The motor of our outdoor valve actuator lies level and sticks out of the gear housing. It needs a cover that keeps out rain and short flooding (IP67) at -30 to 70 °C.

Take the housing's joint face and the motor's axis as datums. The motor's body is 73 mm across and reaches 70 mm out; a boss 32 mm across on its end reaches 78 mm. The housing has an 86 mm bore with a lead-in cone, free for 6 mm behind the face; there the motor's own flange begins. Four M6 threads, 11 mm deep, stand on a 74 mm square. The face itself is 96 mm square, with its corners cut to 120 mm across.

The cover may reach 136 mm out. It must be earthed through the housing, and it should be light, because one fitter lifts the whole valve. We build 3,000 a year.

A deep can in A356 does this: light, and conductive through its joint face, which stays free of powder coat so that the housing earths it.

A spigot of 85.95 mm centres the can in the bore. It is 5.8 mm long, which leaves 0.2 mm to the motor's flange. Its groove, 1.5 mm deep, squeezes a 2 mm O-ring by 25%. Sealing on the bore leaves the joint faces in full metal contact.

The flange follows the housing's outline and is 9 mm thick, with four 6.6 mm holes. A rib on each side of each screw braces it against the can's collar. The walls beyond the collar are about 4 mm thick and the end wall 3.5 mm. Pressure die casting could fill so thick a flange, but tends to leave pores there, which the cuts for spigot and groove may open to water. So the can is cast in a gravity die, which also suits A356.

Inside and outside both narrow toward the closed end, so that core and die draw off. At the motor's far end 1.8 mm of air remains round its body. The can stands out 103 mm from the joint face.

The model, in build123d:

```python
"""Motor can."""

from math import radians, tan
from build123d import *

STOCK, DRAFT = 1, 1.5
RUN = 0.05
SEAL_DEEP = 1.5
SEAL_WIDE = 2.7
M6_CLEAR = 6.6
MOTOR_SCREW = 37
MOTOR_NECK = 45
CAN_FLANGE, CAN_COLLAR, CAN_R, CAN_L = 9, 33, 43, 103
REGISTER_D = 86


def square(half):
    return [(half, half), (-half, half), (-half, -half), (half, -half)]


def turned(profile, plane=Plane.XY, mode=Mode.ADD):
    """Revolves (r, z) points about the plane's z. A third number is the radius of the arc to that point, + clockwise."""
    with BuildSketch(Plane.XZ) as section:
        with BuildLine():
            for a, b in zip(profile, [*profile[1:], profile[0][:2]]):
                RadiusArc(a[:2], b[:2], b[2]) if len(b) > 2 else Line(a[:2], b)
        make_face()
    add(plane.location * Solid.revolve(section.sketch.face(), 360, Axis.Z), mode=mode)


def drilled(plane, places, d, depth, tap=0, tapped=0, mode=Mode.SUBTRACT):
    """Holes into the face that lies on the plane, ending in the drill's point."""
    thread = [(tap / 2, 0), (tap / 2, -tapped), (d / 2, -tapped)] if tap else [(d / 2, 0)]
    for x, y in places:
        turned([(0, 0), *thread, (d / 2, -depth), (0, -depth - 0.18 * d)], plane.shift_origin(plane.from_local_coords((x, y))), mode)


def rod(d, start, end):
    return [(0, start), (d / 2, start), (d / 2, end), (0, end)]


def tube(bore, d, start, end):
    return [(bore / 2, start), (d / 2, start), (d / 2, end), (bore / 2, end)]


def drafted(d, start, end):
    """The radius that draft leaves at the end of a pin."""
    return d / 2 - abs(end - start) * tan(radians(DRAFT))


def pin(d, start, end):
    """A core pin or boss, d across at its start, with draft."""
    return [(0, start), (d / 2, start), (drafted(d, start, end), end), (0, end)]


def seal_groove(d, z, depth=SEAL_DEEP, wide=SEAL_WIDE):
    return tube(d - 2 * depth, d + 1, z - wide / 2, z + wide / 2)


def ring(profile):
    with BuildPart() as part:
        turned(profile)
    return part.part


def motor_flange():
    with BuildSketch() as sketch:
        Rectangle(96, 96)
        Rectangle(120, 120, rotation=45, mode=Mode.INTERSECT)
        fillet(sketch.vertices(), 9)
    return sketch.sketch


CAN_SPIGOT = 5.8


def can_room():
    return ring([(0, -CAN_SPIGOT - STOCK), (39.5, -CAN_SPIGOT - STOCK), (37.9, CAN_L - 6), (35.4, CAN_L - 3.5, -2.5), (0, CAN_L - 3.5)])


def can_casting():
    with BuildPart() as part:
        with BuildSketch(Plane.XY.offset(-STOCK)):
            add(motor_flange())
        extrude(amount=CAN_FLANGE + STOCK, taper=3)
        fillet(part.edges().group_by(Axis.Z)[-1], 1.5)
        turned([(0, 1), (MOTOR_NECK + 0.8, 1), (MOTOR_NECK, CAN_COLLAR - 1.5), (MOTOR_NECK - 1, CAN_COLLAR, -1.7), (CAN_R, CAN_COLLAR + 2, 2.4),
                (CAN_R - 1.3, CAN_L - 4), (CAN_R - 5.3, CAN_L, -4.1), (0, CAN_L)])
        turned(pin(REGISTER_D + 2.4, 0, -CAN_SPIGOT - STOCK))
        with BuildPart(mode=Mode.PRIVATE) as rib:
            with BuildSketch(Plane.XY.offset(CAN_FLANGE - 2)):
                with Locations((43, 0)):
                    SlotCenterToCenter(8, 7.5)
            extrude(amount=18, taper=4)
            fillet(rib.edges().group_by(Axis.Z)[-1], 2)
        with PolarLocations(0, 4, 45):
            with GridLocations(0, 28, 1, 2):
                add(rib.part)
        add(can_room(), mode=Mode.SUBTRACT)
    return part.part


with BuildPart() as part:
    add(can_casting())
    for profile in (tube(REGISTER_D - RUN, 130, -8, 0), rod(90, -8, -CAN_SPIGOT), seal_groove(REGISTER_D, -CAN_SPIGOT / 2)):
        turned(profile, mode=Mode.SUBTRACT)
    drilled(Plane.XY.offset(CAN_FLANGE), square(MOTOR_SCREW), M6_CLEAR, 10)

result = part.part
```
